- Feeds six 5/3 valves of a pneumatic motion platform, at 6 bar, 8 at most.
- Datum: centre of the top face; the valves stand in a row along y, 19 apart, each 56 × 18.
- Under each valve, from its centre: supply at x 0, exhausts at x ±15, all Ø5; cap-side outlet at (−7.5, −4.5), rod-side outlet at (7.5, 4.5), both Ø3; M3 screws at (−23, −5) and (23, 5), entering 7. A flat gasket seals it.
- For lowering by hand, every outlet also bleeds into one common line, and the rod sides are fed from another. Each path passes a press-in check valve, Ø5.5 × 7.
- All lines end in G1/8 ports; plug heads are Ø14.
- Deck below: M4 threads on 47 × 133.
- Five a year.

Five lines have to pass under six valves in one block. I mill it from 6061-T6, 56 × 145 × 33, and drill the rest.

Three galleries for supply and exhaust lie 13 below the top, straight under the valves' ports. The bleed and feed galleries lie 12.5 lower, between them. That staggering keeps neighbouring axes at least 14.6 apart, so the Ø14 plug heads just clear each other. All are Ø8.8, the tapping size for G1/8, and are drilled from both ends to meet in the middle.

The check valves' bores stop 8.5 deep, just above the upper galleries. Taken down to the galleries' axes, 13 deep, they would leave a wall of only 0.35; the Ø3 holes that go on down keep 1.6.

The rod-side outlet needs two check valves but has one port, so a groove 2 wide and 1.5 deep leads across to the second. It lies 2 clear of the supply hole, which leaves the gasket a land.

The part in build123d (millimetres):

```python
"""Manifold. z = 0 is the underside; the brief's datum, the centre of the top face, lies at z = 33."""

from build123d import *

manifold_w, manifold_l, manifold_h = 56, 145, 33
valve_count = 6
valve_pitch = 19
gallery_pitch, gallery_d, gallery_z, gallery_tap, feed_d = 15, 8.8, 20, 10, 5
line_x, line_z = 7.5, 7.5  # two more galleries, for the hand valve: the left one bleeds all twelve chambers, the right one feeds the six rod sides
check_y = 4.5
check_d = 5.5
check_seat = 8.5
check_way = 3
cross_y, cross_w, cross_depth = 5.5, 2, 1.5  # a groove joins the rod side's two checks
g18 = 9.73
valve_screws, valve_tap = ((-23, -5), (23, 5)), 8
manifold_screws = (47, 133)
valve_ys = [(k - (valve_count - 1) / 2) * valve_pitch for k in range(valve_count)]
UP, DOWN = (Align.CENTER, Align.CENTER, Align.MIN), (Align.CENTER, Align.CENTER, Align.MAX)
CUT = Mode.SUBTRACT


def grid(w, h=None):
    return [(x * w / 2, y * (h or w) / 2) for x, y in ((1, 1), (-1, 1), (-1, -1), (1, -1))]


galleries = [k * gallery_pitch for k in (-1, 0, 1)]
gallery_places = [(x, gallery_z) for x in galleries] + [(-line_x, line_z), (line_x, line_z)]
cap_bleed, rod_bleed, rod_feed = (-line_x, -check_y), (-line_x, check_y), (line_x, check_y)
bleed_seats, feed_seats = ([(x, y + dy) for y in valve_ys for x, dy in checks] for checks in ((cap_bleed, rod_bleed), (rod_feed,)))

with BuildPart() as block:
    Box(manifold_w, manifold_l, manifold_h, align=UP)
    chamfer(block.edges().group_by(Axis.Z)[-1], 0.5)
    with Locations(*[Pos(x, s * manifold_l / 2, z) * Rot(-90 * s, 0, 0) for x, z in gallery_places for s in (-1, 1)]):
        CounterBoreHole(gallery_d / 2, g18 / 2, gallery_tap, manifold_l / 2 + 1)
    with Locations(*[(x, y, manifold_h) for x in galleries for y in valve_ys]):
        Hole(feed_d / 2, manifold_h - gallery_z)
    with Locations(*[(*at, manifold_h) for at in bleed_seats + feed_seats]):
        CounterBoreHole(check_way / 2, check_d / 2, check_seat, manifold_h - line_z)
    with Locations(*[(0, y + cross_y, manifold_h) for y in valve_ys]):
        Box(2 * line_x, cross_w, cross_depth, align=DOWN, mode=CUT)
    with Locations(*[(x, y + dy, manifold_h) for x, dy in valve_screws for y in valve_ys]):
        Hole(1.5, valve_tap)
    with Locations(*grid(*manifold_screws)):
        Hole(2.25)

result = block.part
```
